At the bottom of a suction gripper, three air tubes come down one side of a stem and must all feed a single cup. Design the block that joins them and holds the cup.

The stem is a tube, 28 mm outside and 24 mm inside. An M5 screw passes through its wall 14 mm above its end, on the side away from the tubes. The cup screws in from below, on the stem's axis, with a G1/4 thread 9 mm long. Each air tube ends in a straight fitting with a G1/8 thread 6 mm long and a 16 mm hexagon, pointing up beside the stem.

It goes down into cartons, so keep it under 80 mm across with no sharp corners. Vacuum is 0.8 bar below the room, and the cup pulls with 66 N. The gripper should stay light. We need 600 a year.

The fittings set the size. A 16 mm hexagon is 18.5 mm over its corners, so its centre must lie at least 23.3 mm from the stem's axis to clear a 28 mm tube. I put the three ports at 24 mm, 48° apart, which leaves 19.5 mm between centres. A 64 mm disc then keeps 3 mm of metal outside each thread.

Cup and stem share one axis, so the block is turned, from 6061 aluminium. A 23.8 mm spigot, 28 mm long, goes up inside the stem and takes the M5 screw. The underside steps in to 42 mm round the cup's thread.

The air way has to turn from beside the stem to its axis. For each port I drill a 5 mm gallery from the rim, 18 mm below the top face. It crosses the bottom of the port and runs into the cup's hole. An M6 set screw in sealant closes each mouth. It is anodised with the threads masked.

The model, in CadQuery:

```python
"""Cup block. z counts downward: the top face, on which the stem ends, is at z = 614, and the underside at z = 650."""

import math
import cadquery as cq


def polar(r, angle):
    return r * math.cos(math.radians(angle)), r * math.sin(math.radians(angle))


def hole(face, steps):
    """A hole that enters a face, from its steps (diameter, depth), with the drill's cone at the end."""
    profile, top = [(0, 0)], 0
    for d, depth in steps:
        profile += [(d / 2, -top), (d / 2, -depth)]
        top = depth
    profile.append((0, -top - 0.3 * d))
    tool = cq.Workplane("XZ").polyline(profile).close().revolve(360, (0, 0, 0), (0, 1, 0))
    return cq.Workplane(obj=tool.val().moved(face.location))


def tapped(face, d, pitch, depth):
    drill = round((d - pitch) * 20) / 20
    return hole(face, [(d, depth), (drill, depth + 3 * pitch)])


G1_8 = (9.73, 0.907)
G1_4 = (13.16, 1.337)
M5 = (5, 0.8)
STEM_D = 28
STEM_WALL = 2
STEM_END = 614
CUP_BLOCK_D, CUP_BLOCK_END = 64, 650
STEM_SCREW_Z = STEM_END - 14
CUP_PORT_ANGLES = (170, 122, 74)
EDGE = 1

spigot_r = (STEM_D - 2 * STEM_WALL - 0.2) / 2
block_r = CUP_BLOCK_D / 2
boss_r = 42 / 2

block = (
    cq.Workplane("XZ")
    .polyline(
        [
            (0, STEM_END - 28),
            (spigot_r - EDGE, STEM_END - 28),
            (spigot_r, STEM_END - 28 + EDGE),
            (spigot_r, STEM_END),
            (block_r - EDGE, STEM_END),
            (block_r, STEM_END + EDGE),
            (block_r, CUP_BLOCK_END - 6 - EDGE),
            (block_r - EDGE, CUP_BLOCK_END - 6),
            (boss_r, CUP_BLOCK_END - 6),
            (boss_r, CUP_BLOCK_END - EDGE),
            (boss_r - EDGE, CUP_BLOCK_END),
            (0, CUP_BLOCK_END),
        ]
    )
    .close()
    .revolve(360, (0, 0, 0), (0, 1, 0))
)

# ports
for a in CUP_PORT_ANGLES:
    top = cq.Plane(origin=(*polar(24, a), STEM_END), xDir=(1, 0, 0), normal=(0, 0, -1))
    block = block.cut(tapped(top, *G1_8, 14))

# cup
underside = cq.Plane(origin=(0, 0, CUP_BLOCK_END), xDir=(1, 0, 0), normal=(0, 0, 1))
block = block.cut(tapped(underside, *G1_4, 15))

# stem screw
side = cq.Plane(origin=(0, -12, STEM_SCREW_Z), xDir=(1, 0, 0), normal=(0, -1, 0))
block = block.cut(tapped(side, *M5, 13))

for a in CUP_PORT_ANGLES:  # galleries, plugged with set screws in sealant, join the ports to the cup
    rim = cq.Plane(origin=(*polar(block_r, a), STEM_END + 18), xDir=(0, 0, 1), normal=(*polar(1, a), 0))
    block = block.cut(hole(rim, [(6, 5), (5, 29)]))

result = block
```
